Four towers on a vehicle's floor plate each hold a lift screw loaded with up to 2.3 kN, and lean as that plate bends; this part, 100 a year, keeps their heads upright, and cables below are tied to it. From a datum midway between the screws, on top of the towers' caps, the screws stand at x and y ±170 mm; each cap is 56 mm across with a 29 mm bore and four M4 holes on a 46 mm circle at 45°, and pulleys turn 6.8 mm above. Keep clear of 36 mm columns at (117, 218) and (-117, -218), a 126 mm wide bracket beyond y -196, 62 mm wide blocks that rise beyond x ±190, the 60 mm wide motors on their inner ends, which reach in to x ±55 and rise to 2 mm below the datum, a sensor bracket that stands at x -150 to -139, y 70 to 100, and hanging leads in the middle 250 mm square; a driver must pass at (±36, 184), (±112, 184), (±62, -172) and (±106, -172).

Heads that lean towards or away from each other load a tie in its own plane, where flat sheet is stiff. One laser-cut frame of 3 mm S235 does the job, zinc-plated and held by the caps' own screws. With button heads of 2.2 mm it takes 5.2 of the 6.8 mm under the pulleys.

It is 396 mm square outside, which leaves 2 mm to the columns, and 306 mm inside, which frees the leads and leaves 3 mm to the sensor bracket. A notch 144 mm wide, back to y -190, clears the bracket. Reliefs 76 mm wide, back to x ±187, clear the rising blocks.

Eight 10 mm holes let the driver through. The narrowest section lies beside one of them, behind the notch: 27 x 3 = 81 mm², so each kilonewton of tie force makes 12 MPa. Twenty slots of 3 x 8 mm, in pairs, take the cable ties. The sides at x ±160 and ±176 have none on y 0: there they would lie over the motors, which rise to 2 mm below the plate and would crush a cable tied there.

The model, in FreeCAD:

```python
"""Tie plate. Joins the heads of the four screw supports, so that they stay upright when the floor plate bends; it also parts the belt from the cables under it."""

import math
import FreeCAD as App
import Part
from FreeCAD import Vector

CLEAR = {3: 3.4, 4: 4.5, 5: 5.5, 6: 6.6, 8: 9, 10: 11}  # ISO 273 clearance holes
SHEET_T = 3
RAIL_ACCESS = 10
SCREW_XY = 170
SUPPORT_D = 56
CAP_BORE = 29
CAP_PCD = 46
TIE_HOLE = 306
TIE_HOLE_R = 45
TIE_NOTCH = (144, 190)
TIE_RELIEF_X, TIE_RELIEF_W = 187, 76  # room for the wheel reducers as the rockers rise
TIE_SLOT, TIE_SLOT_ROWS, TIE_SLOT_PITCH = (3, 8), (160, 176), 80  # for cable ties
SERVO_DRIVE, CONVERTER, COMPUTER = (96, 132, 40, (76, 120)), (62, 116, 28, (44, 104)), (190, 86, 48, (178, 60))
SMALL_UNIT = (22, 70, 22, (0, 58))
SERVO_DRIVE_AT, CONVERTER_AT, COMPUTER_Y = (74, 124), (84, -120), -345
SMALL_FUSES_AT = [(x, 150) for x in (288, 312, 264)]  # the two branches, and the charging line
SIDES = (-1, 1)


def sin(angle):
    return math.sin(math.radians(angle))


def cos(angle):
    return math.cos(math.radians(angle))


def circle_of(diameter, count, start=0, centre=(0, 0)):
    """Points on a bolt circle."""
    return [(centre[0] + diameter / 2 * cos(start + 360 * k / count), centre[1] + diameter / 2 * sin(start + 360 * k / count)) for k in range(count)]


def grid_of(pitch, centre=(0, 0)):
    """The corners of a rectangle; two points if one pitch is 0."""
    return sorted({(centre[0] + i * pitch[0] / 2, centre[1] + j * pitch[1] / 2) for i in SIDES for j in SIDES})


def drill(diameter, points):
    """Cylinders for holes through the sheet."""
    return [Part.makeCylinder(diameter / 2, SHEET_T, Vector(x, y, 0)) for x, y in points]


def rounded_box(length, width, radius, x, y):
    """A block as thick as the sheet, with rounded upright edges and its low corner at x, y."""
    box = Part.makeBox(length, width, SHEET_T, Vector(x, y, 0))
    upright = [e for e in box.Edges if e.BoundBox.ZLength > SHEET_T / 2]
    return box.makeFillet(radius, upright)


def slot_along_y(width, length):
    """A round-ended slot as thick as the sheet, centred on the origin."""
    r, h = width / 2, (length - width) / 2
    a, b, c, d = Vector(r, -h, 0), Vector(r, h, 0), Vector(-r, h, 0), Vector(-r, -h, 0)
    wire = Part.Wire([
        Part.LineSegment(a, b).toShape(),
        Part.Arc(b, Vector(0, h + r, 0), c).toShape(),
        Part.LineSegment(c, d).toShape(),
        Part.Arc(d, Vector(0, -h - r, 0), a).toShape(),
    ])
    return Part.Face(wire).extrude(Vector(0, 0, SHEET_T))


SCREW_AXES = [(-SCREW_XY, -SCREW_XY), (SCREW_XY, -SCREW_XY), (SCREW_XY, SCREW_XY), (-SCREW_XY, SCREW_XY)]
CAP_SCREWS = [p for axis in SCREW_AXES for p in circle_of(CAP_PCD, 4, 45, axis)]
UNIT_FEET = ([p for s in SIDES for p in grid_of(SERVO_DRIVE[3], (s * SERVO_DRIVE_AT[0], SERVO_DRIVE_AT[1]))]
             + [p for s in SIDES for p in grid_of(CONVERTER[3], (s * CONVERTER_AT[0], CONVERTER_AT[1]))]
             + grid_of(COMPUTER[3], (0, COMPUTER_Y)) + [p for at in SMALL_FUSES_AT for p in grid_of(SMALL_UNIT[3], at)])

outside = 2 * SCREW_XY + SUPPORT_D
plate = rounded_box(outside, outside, SUPPORT_D / 2, -outside / 2, -outside / 2)
cuts = [rounded_box(TIE_HOLE, TIE_HOLE, TIE_HOLE_R, -TIE_HOLE / 2, -TIE_HOLE / 2)]
cuts.append(rounded_box(TIE_NOTCH[0], SUPPORT_D, 4, -TIE_NOTCH[0] / 2, -TIE_NOTCH[1] - SUPPORT_D))  # room for the motor saddle
for x in (TIE_RELIEF_X, -TIE_RELIEF_X - SUPPORT_D):
    cuts.append(rounded_box(SUPPORT_D, TIE_RELIEF_W, 4, x, -TIE_RELIEF_W / 2))

slot = slot_along_y(*TIE_SLOT)
for row in TIE_SLOT_ROWS:
    for angle in (0, 90, 180, 270):
        offsets = [-TIE_SLOT_PITCH, TIE_SLOT_PITCH]
        if angle in (90, 270):  # none on y 0, where the wheel motors rise and would crush a cable
            offsets.append(0)
        for y in offsets:
            cuts.append(slot.translated(Vector(row, y, 0)).rotated(Vector(0, 0, 0), Vector(0, 0, 1), angle))

cuts += drill(CAP_BORE, SCREW_AXES)
cuts += drill(CLEAR[4], CAP_SCREWS)
cuts += drill(RAIL_ACCESS, [(x, y) for x, y in UNIT_FEET if abs(x) < SCREW_XY and TIE_HOLE < 2 * abs(y) < outside])  # a driver reaches the drives' and converters' screws

result = plate.cut(cuts)
Part.show(result)
```
